Each driven wheel of our delivery robot moves up and down on a fixed, upright 16 mm strut. We need the piece that joins the wheel's carrier to that strut and keeps the wheel upright.

Heights are from the floor, at ride height. The carrier has a 22 mm H7 bore for it, open from below at 148 and free up to 176, where the carrier ends. The axle is at 63. Two bought lined bushes, 16 × 18 × 15 long, run on the strut and need 18 mm H7 seats. The unit travels 8 up and 3 down, and the floor pan's top is at 27. The wheel steers beside the strut: it sweeps a 67 mm radius about an axis 84 mm away.

Worst load: 290 N level at the axle, from running into an edge. Indoor, dry. 800 a year.

The level force acts at 63 mm, so I want a bush there and the other as high as the carrier allows. That makes a sleeve 121 mm long, from 55 to 176. The lower bush then spans 56 to 71 and the upper one 160 to 175.

It is turned from precision tube in S355 and blackened. One 18 mm bore runs right through, so both seats are reamed in one pass and lie in line. Reamed before the sleeve is pressed into the carrier, the upper seat would not stay H7: the press closes it by about 0.02 mm, and H7 allows only 0.018 mm in all. So I leave the bore at 17.8 when the sleeve is turned, and have it reamed to 18 H7 after pressing in, before the bushes go in. The model shows it reamed. Both ends have lead-ins for the bushes.

Above 148 the outside is 22.05, a press fit in the carrier. Below that it is 25, and the shoulder sets the depth. The thinnest section is just above the shoulder: 290 N × 84.5 mm / 585 mm³ = 42 MPa, which is low for S355.

At 12.5 mm radius it stays clear of the steering wheel, and at full droop its end is still 25 mm above the pan.

The model, in build123d:

```python
"""Strut sleeve. z = 0 is its lower end, 55 mm above the floor."""

from build123d import *

CARRIER_Z = 148
MOTOR_PLATE_Z = 176
STRUT_D = 16
STRUT_BUSH, SLEEVE_D, SLEEVE_SEAT, SLEEVE_PRESS, SLEEVE_Z = (STRUT_D, 18, 15), 25, 22, 0.05, 55


def outline(*corners):
    """A polygon; a corner with a third number is rounded to that radius."""
    if sum(a[0] * b[1] - a[1] * b[0] for a, b in zip(corners, corners[1:] + corners[:1])) < 0:
        corners = corners[::-1]
    with BuildSketch() as shape:
        Polygon(*[c[:2] for c in corners], align=None)
        for c in corners:
            if len(c) > 2 and c[2]:
                fillet(shape.vertices().sort_by_distance((*c[:2], 0))[0], c[2])
    return shape.sketch


def turned(profile):
    """Revolves (radius, z) corners about z."""
    revolve(Plane.XZ * outline(*profile), Axis.Z)


SLEEVE_L, SLEEVE_SHOULDER = MOTOR_PLATE_Z - SLEEVE_Z, CARRIER_Z - SLEEVE_Z
SLEEVE_OUTSIDE = [(SLEEVE_SEAT / 2 - 0.4, SLEEVE_L), *[((SLEEVE_SEAT + SLEEVE_PRESS) / 2, z) for z in (SLEEVE_L - 1.5, SLEEVE_SHOULDER)], (SLEEVE_D / 2, SLEEVE_SHOULDER), (SLEEVE_D / 2, 0)]
SLEEVE_BORE = [(STRUT_BUSH[1] / 2 + lead, z) for lead, z in ((0.4, 0), (0, 1), (0, SLEEVE_L - 1), (0.4, SLEEVE_L))]  # drawn finished: turned to 17.8, reamed to 18 H7 once pressed into the carrier

with BuildPart() as sleeve:
    turned(SLEEVE_OUTSIDE + SLEEVE_BORE)

result = sleeve.part
```
